Each powered joint of a gait trainer has a small toothed belt on the outside of its housing, with loose cables running past under the same leg cover. This part keeps the cables out of the belt.

Datum: the driven shaft's axis on the housing's flat outer face; y runs up the leg.

- Driven pulley with belt: radius up to 16.1 mm.
- Motor axis at y = -86.2 mm, adjustable by 1 mm either way; its pulley's radius is 13.6 mm.
- Pulleys and shafts end 12 mm above the face.
- Four motor screw heads, 7.6 mm wide and 2.2 mm high, lie 22 mm from the motor axis at 45° and move with it.
- Two M3 threads at x = ±24, y = -46 mm.
- The leg cover is 17 mm above the face at the driven shaft, and just over 15 mm at the motor's end.
- 400 a year, with no tooling budget.

This is a thin shell with pockets on its inside, wanted 400 times a year without a tool, so I print it in PA12. A vacuum formed cover would need a form, which is a tool.

The plan is a long oval round both axes, 20 mm in radius, with 2 mm walls. Inside, 18 mm leaves 1.9 mm round the largest belt. The guard is 15 mm high with a 2 mm roof, so the shafts' ends run 1 mm below it and the leg cover still passes over it. The outer top edge is rounded to 4 mm, so that cables slide off it.

The motor's screw heads lie partly under the wall. I cut four recesses there, 8.6 mm wide and 2.8 mm deep, and lengthen them by the motor's 1 mm of travel either way. The belt can then be tensioned without trapping a head. In a straight side wall, the two recesses nearer the driven shaft would leave only 0.14 mm outside them (20 - 15.56 - 4.3), which is too thin to print. So the wall swells outward round these two by 1.06 mm, up to 4 mm above the face; that leaves 1.2 mm beside and above each recess.

Two flat lugs, 2 mm thick, reach out at mid length to the M3 threads. Their holes are 3.4 mm, and the screw heads just clear the side wall.

CAD program (CadQuery, mm):

```python
"""Belt guard."""

import math
import cadquery as cq

SIDES = (-1, 1)  # as seen from the front
CLEAR = {3: 3.4, 4: 4.5, 5: 5.5, 6: 6.6, 8: 9, 10: 11, 12: 13.5}
MOTOR_AT = 86.2
MOTOR_SCREW_R = 22


def polar(r, angle, centre=(0, 0)):
    return centre[0] + r * math.cos(math.radians(angle)), centre[1] + r * math.sin(math.radians(angle))


def circle_of(count, r, start=0, centre=(0, 0)):
    return [polar(r, start + 360 * k / count, centre) for k in range(count)]


MOTOR_SCREWS = circle_of(4, MOTOR_SCREW_R, 45, (0, -MOTOR_AT))
GUARD_SCREWS = [(s * 24, -46) for s in SIDES]
TAKE_UP = 1
GUARD_R, GUARD_H, GUARD_WALL = 20, 15, 2


def belt_slot(r, height, rounding):
    """A block round both shafts, with its top edge rounded."""
    return (
        cq.Workplane("XY", origin=(0, -MOTOR_AT / 2, 0))
        .slot2D(MOTOR_AT + 2 * r, 2 * r, 90)
        .extrude(height)
        .faces(">Z")
        .edges()
        .fillet(rounding)
    )


def motor_slots(points, width, height):
    return cq.Workplane("XY").pushPoints(points).slot2D(2 * TAKE_UP + width, width, 90).extrude(height)


x, y = GUARD_SCREWS[1]
ears = (
    cq.Workplane("XY")
    .pushPoints([(0, y)])
    .slot2D(2 * x + 9, 9)
    .pushPoints(GUARD_SCREWS)
    .circle(CLEAR[3] / 2)
    .extrude(GUARD_WALL)
)

result = (
    belt_slot(GUARD_R, GUARD_H, 2 * GUARD_WALL)
    .union(ears)
    .union(motor_slots(MOTOR_SCREWS[:2], 11, 4))  # leaves 1.2 of wall round the recesses nearer the driven shaft
    .cut(belt_slot(GUARD_R - GUARD_WALL, GUARD_H - GUARD_WALL, GUARD_WALL))
    .cut(motor_slots(MOTOR_SCREWS, 8.6, 2.8))
)
```
